A robot's wrist hangs on two short pins, one pushed in from each side after the arm's bearings are already in place. Design the pin. z = 0 is the underside of its flange, z inward, mm.

- A ground shim, nominally 1 thick, lies under the flange. By choosing it the fitter sets the preload of the taper bearings.
- Wrist cheek: z 1 to 41, bore Ø50, four M8 threads on Ø92.
- Arm: seal 50 × 68 × 8 at z 44 to 52; inner ring of a 40 × 68 × 19 bearing at z 54 to 73.
- Radial load 8 kN at the bearing, slow swinging.
- Grease must reach the room behind the bearing from outside; the coupler needs Ø18.
- Production: 800 pins a year.

The pin has to slide in by hand and then push on the bearing, so both fits are loose by a hair: Ø49.98 in the cheek and Ø39.99 in the inner ring. The step between them, at z 54, bears on the ring. A thinner shim moves it inward and raises the preload.

It is turned from heat-treated 42CrMo4 with the bearing seat ground, and the seal's track plunge ground, since the spiral that turning leaves would wear the lip, which looks outward, and let dirt in to the bearing. Bending is greatest at the cheek's inner face: 8 kN × 22.5 mm = 180 N m on Ø50, 15 MPa. The Ø49.98 length runs on under the seal and serves as its track.

The flange is Ø112 and 10 mm thick, with four M8 clearance holes. A Ø68 head outside it has a Ø20 recess that shelters the grease nipple and still admits the coupler. The M6 nipple stands 10.5 above the recess's floor, so in one 10 deep its tip would be 0.5 proud and open to knocks. The recess is therefore 12 deep, which puts the tip 1.5 below the rim, and the nipple's thread starts from its floor. Drillings from both ends meet inside and bring the grease out at the pin's tip, behind the bearing.

The model, in build123d:

```python
"""Wrist pin."""

import math
from collections import namedtuple
from build123d import *

Bore = namedtuple("Bore", "kind at way d depth pitch")  # a machined hole, from its mouth along way
Turned = namedtuple("Turned", "start outside inside")  # (diameter, up to z) steps from z = start


def polar(length, angle, about=(0, 0)):
    return about[0] + length * math.cos(math.radians(angle)), about[1] + length * math.sin(math.radians(angle))


def ring(d, count, start=0, about=(0, 0)):
    return [polar(d / 2, start + 360 * k / count, about) for k in range(count)]


LEAD_IN = 0.8
LEAST_BORED = 21.5  # smaller holes in turned pieces are drilled
PITCH = {3: 0.5, 4: 0.7, 5: 0.8, 6: 1, 8: 1.25, 10: 1.5, 12: 1.75, 16: 2, 20: 2.5, 24: 3}
CLEARANCE = {3: 3.4, 4: 4.5, 5: 5.5, 6: 6.6, 8: 9, 10: 11, 12: 13.5, 16: 17.5, 20: 22}
COUNTERBORE = {5: 9.5, 6: 11, 8: 15, 10: 18, 12: 20, 16: 26}
NIPPLE_RECESS = (20, 12)  # in the head of a pin: room for a grease coupler of up to 18, and deeper than the nipple's 10.5
GREASE_NIPPLE_D = 6  # thread, major diameter
GREASE_NIPPLE_DEEP = 5.5  # length of the thread
SHIM = 1  # chosen at assembly to preload the bearings of forks and wrist
WRIST_PIN_SCREWS = ring(92, 4, 45)
WRIST_PIN = Turned(-20, [(68, -10), (112, 0), (49.98, 53 + SHIM), (39.99, 72 + SHIM)], [])
TRUNNION_PIN = Turned(-14, [(84, -8), (126, 0), (67.92, 38.6), (39.99, 60.5)], [])


def point(axis, level, u=0, v=0):
    return Vector({"X": (level, u, v), "Y": (u, level, v), "Z": (u, v, level)}[axis])


def across(axis, level):
    plane = {"X": Plane.YZ, "Y": Plane.XZ, "Z": Plane.XY}[axis]
    return Plane(point(axis, level), plane.x_dir, plane.z_dir)


def on(face, level, spots=((0, 0),), about=(0, 0), frame=Pos()):
    """Places on a face, each with its z pointing out of the metal."""
    axis, out = face[1], point(face[1], int(face[0] + "1"))
    return [frame * Plane(point(axis, level, u + about[0], v + about[1]), across(axis, 0).x_dir, out).location for u, v in spots]


def sunk(places, depth):
    return [place * Pos(0, 0, -depth) for place in places]


def bores(kind, places, d, depth, pitch=None):
    """kind: drill, tap through, ream through; tap, ream and passage (blind); sink (flat floor); seat (bored to size, with a lead-in)."""
    return [Bore(kind, p.position, -p.z_axis.direction, d, depth, pitch or PITCH.get(d)) for p in places]


def screw_holes(places, size, depth, sink=0):
    return (bores("sink", places, COUNTERBORE[size], sink) if sink else []) + bores("drill", sunk(places, sink), CLEARANCE[size], depth - sink)


def grease_holes(places, depth, kind="drill"):
    return [*bores("tap", places, GREASE_NIPPLE_D, GREASE_NIPPLE_DEEP + 2), *bores(kind, places, 5, depth)]


def pilot(hole):
    """Diameter and depth of the drill that goes before a tap or reamer."""
    if hole.kind.startswith("tap"):
        d = hole.d - hole.pitch
        return (round(d + 0.01, 1) if d < 13 else round(2 * d) / 2), hole.depth + 3 * hole.pitch
    return (round(hole.d - 0.2, 1) if hole.d < 13 else round(hole.d) - 0.5), hole.depth + ("through" in hole.kind)


def machine(holes):
    """Cuts the holes out of the piece that is being built."""
    tools = []
    for hole in holes:
        r = hole.d / 2
        shape = [(0, 0), (r, 0), (r, hole.depth), (0, hole.depth)]
        if hole.kind in ("tap", "ream"):
            d, depth = pilot(hole)
            shape[3:] = [(d / 2, hole.depth), (d / 2, depth), (0, depth + 0.3 * d)]
        if hole.kind == "passage":
            shape[3] = (0, hole.depth + 0.3 * hole.d)
        if hole.kind == "seat":
            shape[1:2] = [(r + LEAD_IN, 0), (r, LEAD_IN)]
        half = Face(Wire.make_polygon([(x, 0, z) for x, z in shape]))
        tools.append(Plane(hole.at, z_dir=hole.way) * Solid.revolve(half, 360, Axis.Z))
    add(tools, mode=Mode.SUBTRACT)


def contour(shape, edge=LEAD_IN):
    """The (radius, z) corners of a turned piece, up its outside and down its inside, with the outer corners broken."""
    corners = []
    for steps, way in ((shape.outside, 1), (shape.inside or [(0, shape.outside[-1][1])], -1)):
        ends = [shape.start] + [z for _, z in steps]
        corners += [(d / 2, z) for k, (d, _) in enumerate(steps) for z in ends[k:k + 2]][::way]
    drilled = [corner for corner in corners[2 * len(shape.outside):] if 2 * corner[0] < LEAST_BORED]
    corners, broken = list(dict.fromkeys(corners)), []
    for k, here in enumerate(corners):
        before, after = Vector(corners[k - 1]) - Vector(here), Vector(corners[(k + 1) % len(corners)]) - Vector(here)
        size = round(min(edge, before.length / 3, after.length / 3), 1)
        if here not in drilled and size >= 0.3 and after.cross(before).Z > 0:
            broken += [tuple(Vector(here) + side.normalized() * size)[:2] for side in (before, after)]
        else:
            broken.append(here)
    return broken


def top(shape, spots, step=-1):
    return on("+Z", shape.outside[step][1], spots)


WRIST_PIN_GREASE, TRUNNION_GREASE = (on("-Z", pin.start + NIPPLE_RECESS[1])[0] for pin in (WRIST_PIN, TRUNNION_PIN))
WRIST_PIN_HOLES = [*screw_holes(on("-Z", -10, WRIST_PIN_SCREWS), 8, 10), *bores("sink", on("-Z", WRIST_PIN.start), *NIPPLE_RECESS), *bores("passage", top(WRIST_PIN, [(0, 0)]), 6, 50),
                   *grease_holes([WRIST_PIN_GREASE], 35)]
shape = WRIST_PIN
holes = WRIST_PIN_HOLES
edge = LEAD_IN

with BuildPart() as piece:
    with BuildSketch(Plane.XZ):
        Polygon(*contour(shape, edge), align=None)
    revolve(axis=Axis.Z)
    if holes:
        machine(holes)

result = piece.part
```
